Light housing joining a welding robot's lower arm to its rolling forearm; 400 yearly. Datum: elbow axis along Y (left), X forward, Z up.

- Elbow reducer: seat Y −4, facing right; pilot Ø108 × 14, flange Ø135, twelve M6 on 122. Motor: Y 30, pilot Ø70, four M6 on 90.
- Roll axis along X at Z 190. Hollow reducer: seat X 237, facing forward; body Ø115 × 32.5, flange Ø147, twelve M5 on 132. Motor: X 171, Z 146, pilot Ø30, two M4 on 46. Ø42 × 4 cable-liner seal ends at X 184.
- Right cover and 34 × 96 junction block: face Y −84, centres X 164 and 189, Z 190.
- Rear cover: X 96, four M4 on 152.
- Feeder shelf: Z 94, M8 at X −26/16, Y −16/10.
- Ø20 stop pin: X 77, Z 71, from Y −47.
- Cables: two M20 × 1.5 glands on the left, Y 78.5, X 116 and 152, Z 190. Trunk clip: M6 in the right cover's face, X 127, Z 134. User's cable brackets: M6 on top, X 125 and 185, Y 0.
- Zero gauges: Ø5 pins, from behind at Y 4, Z 0, and from above at X 225, Y 0.

Peaks: 412 N m elbow, 80 N m roll. Keep grease in, spatter out.

Two crossed drives and a cable passage call for a hollow casting. A356, heat treated to T6, keeps it light. At 400 a year it is sand cast on its side with two cores, then milled from five sides.

The elbow barrel is Ø152 round a Ø138 reducer recess, leaving 6 to 7 mm of wall with draft. The roll barrel is Ø160; its Ø149 recess leaves 5.5 mm. A hollow neck joins them.

The elbow reducer's seat and its motor's pilot are bored in one clamping, so that the pinion runs true. A 13 mm bulkhead carries the roll motor and the cable-liner seal, and divides the grease room from the dry space behind. The motor screw threads are blind, so grease cannot follow them.

The stop pin gets a 30 mm deep bore in a Ø44 boss. Machined pads take the covers and shelf. Two small pads on top have M6 threads.

The model, in FreeCAD:

```python
"""Elbow."""

import math
import FreeCAD as App
import Part
from FreeCAD import Vector

ELBOW_UP = 190
STOCK = 2  # on the machined faces of castings
PITCH = {3: 0.5, 4: 0.7, 5: 0.8, 6: 1, 8: 1.25, 10: 1.5, 12: 1.75, 16: 1.5, 20: 1.5, 24: 1.5}  # M16, M20 and M24 are fine
WAYS = {"+X": Vector(1, 0, 0), "-X": Vector(-1, 0, 0), "+Y": Vector(0, 1, 0), "-Y": Vector(0, -1, 0), "+Z": Vector(0, 0, 1), "-Z": Vector(0, 0, -1)}
ELBOW_MOTOR = {"pilot": 70, "pcd": 90, "screw": 6, "angles": range(45, 360, 90)}
ROLL_MOTOR = {"pilot": 30, "pcd": 46, "screw": 4, "angles": (135, 315)}  # of J4
ELBOW_CYCLOID = {"od": 135, "pcd": 122, "screw": 6, "count": 12, "body": 108, "pilot_l": 14, "length": 51}
MOTOR_GAP = 34
J4_WAVE = {"od": 147, "pcd": 132, "screw": 5, "count": 12, "body": 115, "depth": 32.5, "out_z": 25}
DRAIN = 8  # thread of the grease plugs, which go in with sealant, and are out while grease is pumped in
GROOVE = {1.5: (2, 1.1), 2: (2.7, 1.5), 3: (4, 2.3)}  # width and depth of the seat of an O-ring, by its cord, which is squeezed by a quarter
J3_PIN = 20
J3_GRIP = 30
J3_BOSS = 44
J3_STOP = Vector(77, -47, 71)  # on the elbow: meets the lower arm's front, or its back
J3_OUTPUT_Y = -55
J3_BARREL_R, J3_BARREL_RIGHT = 76, -47
J4_BARREL_R, J4_BACK, J4_FRONT, J4_OUTPUT_X = 80, 96, 257, 262
J4_MOTOR_X, BULKHEAD, J4_ROOM_R = 171, 13, 71
NECK = [(0, 0, 66), (216, 146, 26), (130, 170, 22), (62, 122, -26), (-32, 80, 16)]
NECK_ROOM = [(110, 86, 10), (112, 50, 10), (156, 91, 10), (156, 152, 10), (124, 152, 10)]
NECK_RIGHT, SHELF_Z = 42, 94
DOME_Y = -84
DOME_FRONT = 230
DOME_HALF = 70
DOME_CORNER = 36
GLAND, GLAND_Y = 20, 78.5  # split glands, whose threaded holes pass the leads' plugs
TOP_PADS, TOP_PAD_H = (125, 185), 4  # tapped M6 for the user's cable brackets
CLIP_SCREW = Vector(127, DOME_Y, 134)
LINER_SEAL = (42, 4)
J4_TEETH = (62, 26)
J4_RING = (J4_WAVE["body"], 2)
ZERO_PIN, ZERO_DEPTH = 5, 6
ZERO_MARKS = [("-X", -J3_BARREL_R - 1, 4, 0), ("+Z", 225, 0, ELBOW_UP + J4_BARREL_R + 1)]
J3_SEAT_Y = J3_OUTPUT_Y + ELBOW_CYCLOID["length"]
J4_SEAT_X = J4_OUTPUT_X - J4_WAVE["out_z"]
J4_OFFSET = sum(J4_TEETH) / 2


def on(way, x=0, y=0, z=0):
    """The plane through a point that looks along way."""
    normal = WAYS[way]
    x_dir = Vector(0, 1, 0) if way[1] == "X" else Vector(1, 0, 0)
    return App.Placement(Vector(x, y, z), App.Rotation(x_dir, normal.cross(x_dir), normal, "ZXY"))


def ring(plane, pcd, angles, start=0):
    """Points on a bolt circle; angles is a count or a list."""
    angles = [start + 360 * k / angles for k in range(angles)] if isinstance(angles, int) else angles
    return [plane.multVec(Vector(pcd / 2 * math.cos(math.radians(a)), pcd / 2 * math.sin(math.radians(a)), 0)) for a in angles]


def grid(plane, xs, ys):
    return [plane.multVec(Vector(x, y, 0)) for x in xs for y in ys]


def both(*sizes):
    return [way * size for size in sizes for way in (-1, 1)]


def side_points(points, y):
    return [Vector(x, y, z) for x, z in points]


def outline(wheels, inset=0, z=0):
    """The taut line that runs anticlockwise round circles (u, v, radius); a negative radius is a hollow bend."""
    wheels = [(Vector(u, v, z), r - inset) for u, v, r in wheels]
    pairs = list(zip(wheels, wheels[1:] + wheels[:1]))
    normals = [math.atan2((b - a).y, (b - a).x) - math.acos((r - s) / (b - a).Length) for (a, r), (b, s) in pairs]

    def rim(centre, r, angle):
        return centre + Vector(math.cos(angle), math.sin(angle), 0) * r

    edges = []
    for k, ((a, r), (b, s)) in enumerate(pairs):
        before, after = normals[k - 1], normals[k]
        turn = (after - before) % math.tau - (math.tau if r < 0 else 0)
        edges.append(Part.Arc(rim(a, r, before), rim(a, r, before + turn / 2), rim(a, r, after)).toShape())
        edges.append(Part.LineSegment(rim(a, r, after), rim(b, s, after)).toShape())
    return Part.Wire(edges)


def corners(u0, u1, v0, v1, r):
    """The four circles of a rounded rectangle."""
    return [(u0 + r, v0 + r, r), (u1 - r, v0 + r, r), (u1 - r, v1 - r, r), (u0 + r, v1 - r, r)]


def block(wheels, plane, height, draft=1.5, edge=0, inset=0):
    """An outline drawn up from a plane, or down if height is negative, with draft, its far edge rounded."""
    near = outline(wheels, inset)
    if draft:
        far = outline(wheels, inset + abs(height) * math.tan(math.radians(draft)), height)
        solid = Part.makeLoft([near, far], True, True)
    else:
        solid = Part.Face(near).extrude(Vector(0, 0, height))
    if edge:
        solid = solid.makeFillet(edge, [e for e in solid.Edges if abs(e.CenterOfMass.z - height) < 0.01])
    return solid.transformed(plane.toMatrix())


def slab(wheels, right, left, draft=1.5, edge=0):
    """A side view drawn out to the right and the left of the parting at Y = 0."""
    return block(wheels, on("-Y"), right, draft, edge).fuse(block(wheels, on("-Y"), -left, draft, edge))


def half_section(points):
    """The profile of a round piece through (radius, z) or (radius, z, fillet), to be revolved about Z."""
    places = [Vector(p[0], 0, p[1]) for p in points]
    bends = []
    for k, p in enumerate(points):
        place = places[k]
        if len(p) == 3:
            u = (places[k - 1] - place).normalize()
            v = (places[(k + 1) % len(places)] - place).normalize()
            half = u.getAngle(v) / 2
            reach = p[2] / math.tan(half)
            middle = place + (u + v).normalize() * (p[2] / math.sin(half) - p[2])
            bends.append((place + u * reach, middle, place + v * reach))
        else:
            bends.append((place, None, place))
    edges = []
    for (start, middle, end), following in zip(bends, bends[1:] + bends[:1]):
        if middle is not None:
            edges.append(Part.Arc(start, middle, end).toShape())
        edges.append(Part.LineSegment(end, following[0]).toShape())
    return Part.Face(Part.Wire(edges))


def turned(points, plane):
    solid = half_section(points).revolve(Vector(0, 0, 0), Vector(0, 0, 1), 360)
    return solid.transformed(plane.toMatrix())


def boss(way, point, d, height, draft=2):
    return Part.makeCone(d / 2, d / 2 - height * math.tan(math.radians(draft)), height, point, WAYS[way])


LEAD_IN, POINT = 0.5, 140  # chamfer of a fit; angle of a drill's point
RUN_OUT = 2.5  # pitches of drilled hole under a thread
REAM_STOCK = 0.2
REAM_ROOM = 0.5  # between a reamer and the drill's cone


def drilled(way, at, d, depth, drill, drill_depth):
    """Holes of diameter d over the rest of a drilled hole."""
    tip = drill / 2 / math.tan(math.radians(POINT / 2))
    profile = [(0, 0), (d / 2, 0), (d / 2, -depth), (drill / 2, -depth), (drill / 2, -drill_depth), (0, -drill_depth - tip)]
    return [turned(profile, on(way, *p)) for p in at]


def facing(way, at, size, above=3 * STOCK):
    """size: a diameter, or length and width"""
    if isinstance(size, tuple):
        return [block(corners(*both(size[0] / 2, size[1] / 2), 1), on(way, *p), above, 0) for p in at]
    return [Part.makeCylinder(size / 2, above, Vector(*p), WAYS[way]) for p in at]


def bore(way, at, d, depth, fit=False, lead=True):
    r = d / 2
    mouth = [(r + LEAD_IN, 0), (r, -LEAD_IN)] if fit and lead else [(r, 0)]
    return [turned([(0, 0), *mouth, (r, -depth), (0, -depth)], on(way, *p)) for p in at]


def ream(way, at, d, depth):
    return drilled(way, at, d, depth, d - REAM_STOCK, depth + REAM_ROOM)


def lead_in(way, at, d):
    """The lead-in of a seat that is bored from its other end."""
    r = d / 2
    return [turned([(0, 0), (r + LEAD_IN, 0), (r - LEAD_IN, -2 * LEAD_IN), (0, -2 * LEAD_IN)], on(way, *p)) for p in at]


def tap(way, at, d, depth):
    return drilled(way, at, d, depth, round(d - PITCH[d] + 0.01, 1), depth + RUN_OUT * PITCH[d])


def spot_faces(way, points, d, depth=STOCK):
    """Seats in a cast face."""
    return bore(way, [p + WAYS[way] * depth for p in points], d, depth)


def stop_bore(way, point, d, depth):
    return bore(way, [point], d - 0.02, depth, fit=True)  # N7


def sealed_seat(way, mouth, ring_size, depth):
    """The seat of a pilot, with a recess at its mouth for the O-ring under the flange."""
    d, cord = ring_size
    wide, deep = GROOVE[cord]
    return bore(way, [mouth], d + 2 * wide, deep) + bore(way, [mouth - WAYS[way] * deep], d, depth - deep, True)


def zero_holes():
    return [hole for way, *place in ZERO_MARKS for hole in ream(way, [place], ZERO_PIN, ZERO_DEPTH)]


def case_screws(unit, plane):
    return ring(plane, unit["pcd"], unit["count"], 180 / unit["count"])


def motor_screws(motor, plane):
    return ring(plane, motor["pcd"], motor["angles"])


def j4_plane(way, x):
    return on(way, x, 0, ELBOW_UP)


J3_MOTOR_Y = J3_SEAT_Y + MOTOR_GAP
J3_NIPPLES = ring(on("+Y", y=J3_MOTOR_Y), 96, (0, 90))
J4_MOTOR = on("+X", J4_MOTOR_X, 0, ELBOW_UP - J4_OFFSET) * App.Placement(Vector(0, 0, 0), App.Rotation(Vector(0, 0, 1), 45))
DOME = corners(J4_BACK + 2, DOME_FRONT, ELBOW_UP - DOME_HALF, ELBOW_UP + DOME_HALF, DOME_CORNER)
DOME_SCREWS = [(x, ELBOW_UP + z) for x, z in ((114, 54), (164, 62), (214, 54), (214, -54), (164, -62))]
J3_JUNCTION = on("-Y", 189, DOME_Y, ELBOW_UP)
J3_JUNCTION_SCREWS = grid(J3_JUNCTION, [8], both(40))
CAP_SCREWS = ring(j4_plane("-X", J4_BACK), 152, 4, 45)
SHELF_SCREWS = grid(on("+Z", z=SHELF_Z), (-26, 16), (-16, 10))
LEAD_HOLES = [Vector(x, GLAND_Y, ELBOW_UP) for x in (116, 152)]
J4_PORTS = ring(j4_plane("+X", J4_MOTOR_X + BULKHEAD), 76, (0, 90, 180))  # for the grease of the J4 gears
ELBOW_FACINGS = [
    *facing("-Y", [(0, J3_BARREL_RIGHT, 0)], 2 * J3_BARREL_R + 20),
    *facing("-Y", [((J4_BACK + DOME_FRONT) / 2, DOME_Y, ELBOW_UP)], (DOME_FRONT - J4_BACK + 8, 2 * DOME_HALF + 8)),
    *facing("+Y", [(0, J3_MOTOR_Y, 0)], 2 * J3_BARREL_R + 4),
    *facing("+X", [(J4_FRONT, 0, ELBOW_UP)], 2 * J4_BARREL_R + 20),
    *facing("-X", [(J4_BACK, 0, ELBOW_UP)], 2 * J4_BARREL_R + 4, 14),
    *facing("+Z", [(-12, -6, SHELF_Z)], (80, 84)),
]
ELBOW_CUTS = [
    *bore("-Y", [(0, J3_BARREL_RIGHT, 0)], ELBOW_CYCLOID["od"] + 3, J3_SEAT_Y - J3_BARREL_RIGHT),
    *bore("-Y", [(0, J3_SEAT_Y, 0)], ELBOW_CYCLOID["body"], ELBOW_CYCLOID["pilot_l"] + 2, True),
    # the motor's pilot is bored in one clamping with the reducer's seat
    *bore("-Y", [(0, J3_SEAT_Y + ELBOW_CYCLOID["pilot_l"] + 2, 0)], ELBOW_MOTOR["pilot"], MOTOR_GAP - ELBOW_CYCLOID["pilot_l"] + 1, True, lead=False),
    *tap("-Y", case_screws(ELBOW_CYCLOID, on("-Y", y=J3_SEAT_Y)), ELBOW_CYCLOID["screw"], 17),
    *spot_faces("-Y", [J3_STOP], J3_BOSS + 4),
    *stop_bore("-Y", J3_STOP, J3_PIN, J3_GRIP),
    *tap("-Y", side_points(DOME_SCREWS, DOME_Y), 4, 10),
    *tap("-Y", J3_JUNCTION_SCREWS, 4, 10),
    *tap("-Y", [CLIP_SCREW], 6, 12),
    *lead_in("+Y", [(0, J3_MOTOR_Y, 0)], ELBOW_MOTOR["pilot"]),
    *tap("+Y", motor_screws(ELBOW_MOTOR, on("+Y", y=J3_MOTOR_Y)), ELBOW_MOTOR["screw"], 12.5),  # blind, to keep the grease in
    *tap("+Y", J3_NIPPLES, 6, 20),
    *bore("+Y", [p + Vector(0, STOCK, 0) for p in LEAD_HOLES], GLAND + 8, STOCK),
    *tap("+Y", LEAD_HOLES, GLAND, 12),
    *bore("+X", [(J4_FRONT, 0, ELBOW_UP)], J4_WAVE["od"] + 2, J4_FRONT - J4_SEAT_X),
    *sealed_seat("+X", Vector(J4_SEAT_X, 0, ELBOW_UP), J4_RING, J4_WAVE["depth"] + 1),
    *tap("+X", case_screws(J4_WAVE, j4_plane("+X", J4_SEAT_X)), J4_WAVE["screw"], 12),
    *tap("+X", J4_PORTS, DRAIN, BULKHEAD + STOCK + 3),
    *bore("+X", [(J4_MOTOR_X + BULKHEAD, 0, ELBOW_UP)], LINER_SEAL[0], LINER_SEAL[1], True),
    *tap("-X", CAP_SCREWS, 4, 10),
    *bore("-X", [J4_MOTOR.Base - Vector(STOCK, 0, 0)], 53, STOCK),
    *bore("-X", [J4_MOTOR.Base], ROLL_MOTOR["pilot"], BULKHEAD + 1, fit=True),
    *tap("-X", motor_screws(ROLL_MOTOR, J4_MOTOR), ROLL_MOTOR["screw"], 8.5),  # blind, to keep the grease in
    *tap("+Z", SHELF_SCREWS, 8, 14),
]
ELBOW_HOLES = [*tap("+Z", [(x, 0, ELBOW_UP + J4_BARREL_R + TOP_PAD_H) for x in TOP_PADS], 6, 8), *zero_holes()]


def elbow_outside():
    r, left = J4_BARREL_R, J3_MOTOR_Y + STOCK
    elbow = turned([(0, J3_BARREL_RIGHT - STOCK), (J3_BARREL_R - 1, J3_BARREL_RIGHT - STOCK), (J3_BARREL_R, 0), (J3_BARREL_R - 1, left, 5), (0, left)], on("+Y"))
    pieces = [
        block(NECK, on("-Y"), NECK_RIGHT, 1.5, 14),
        block(NECK, on("-Y"), 1 - J3_MOTOR_Y, 1.5, 9),
        turned([(0, J4_BACK - 5), (r, J4_BACK - STOCK), (r, J4_FRONT + STOCK), (0, J4_FRONT + 5)], j4_plane("+X", 0)),
        block(DOME, on("-Y"), STOCK - DOME_Y, 1.2, inset=-2),
        boss("-Y", J3_STOP - WAYS["-Y"] * 8, J3_BOSS, 8 + STOCK),
        *[slab(corners(x - 9, x + 9, ELBOW_UP + r - 7, ELBOW_UP + r + TOP_PAD_H, 3), 9, 9, 1.5, 2) for x in TOP_PADS],
    ]
    for piece in pieces:
        elbow = elbow.fuse(piece)
    return elbow.removeSplitter()


def elbow_cores():
    """The room of the J4 drive with the hollow of the neck and the dome's window, and the seat of the J3 drive."""
    seat, wall = J4_WAVE["body"] / 2 - STOCK, J4_MOTOR_X - STOCK
    mouth, gears = J4_WAVE["od"] / 2 - 1.5, J4_SEAT_X - J4_WAVE["depth"]
    room = turned([(0, J4_BACK - 44), (J4_ROOM_R, J4_BACK - 40), (J4_ROOM_R, wall), (19, wall), (19, J4_MOTOR_X + BULKHEAD), (68, J4_MOTOR_X + BULKHEAD, 4), (68, gears, 4), (seat, gears),
                   (seat, J4_SEAT_X + STOCK), (mouth, J4_SEAT_X + STOCK), (mouth, J4_FRONT + 40), (0, J4_FRONT + 44)], j4_plane("+X", 0))
    room = room.fuse(slab(NECK_ROOM, NECK_RIGHT - 8, J3_MOTOR_Y - 9, 1, 6))
    room = room.fuse(block(corners(J4_BACK + 14, wall - 4, ELBOW_UP - 44, ELBOW_UP + 42, 14), on("-Y", y=-40), 76, 1))
    unit = ELBOW_CYCLOID
    wide, seat, pilot, floor = unit["od"] / 2 - 1, unit["body"] / 2 - STOCK, ELBOW_MOTOR["pilot"] / 2 - STOCK, J3_SEAT_Y + unit["pilot_l"]
    drive = [(0, J3_BARREL_RIGHT - 30), (wide - 3, J3_BARREL_RIGHT - 30), (wide, J3_BARREL_RIGHT - STOCK), (wide, J3_SEAT_Y - STOCK), (seat, J3_SEAT_Y - STOCK), (seat, floor), (pilot, floor),
             (pilot, J3_MOTOR_Y + STOCK), (pilot - 3, J3_MOTOR_Y + 30), (0, J3_MOTOR_Y + 30)]
    return [room.removeSplitter(), turned(drive, on("+Y"))]


piece = elbow_outside()
for room in elbow_cores() + ELBOW_FACINGS:
    piece = piece.cut(room)
piece = piece.cut(ELBOW_CUTS + ELBOW_HOLES)

result = piece.removeSplitter()
Part.show(result)
```
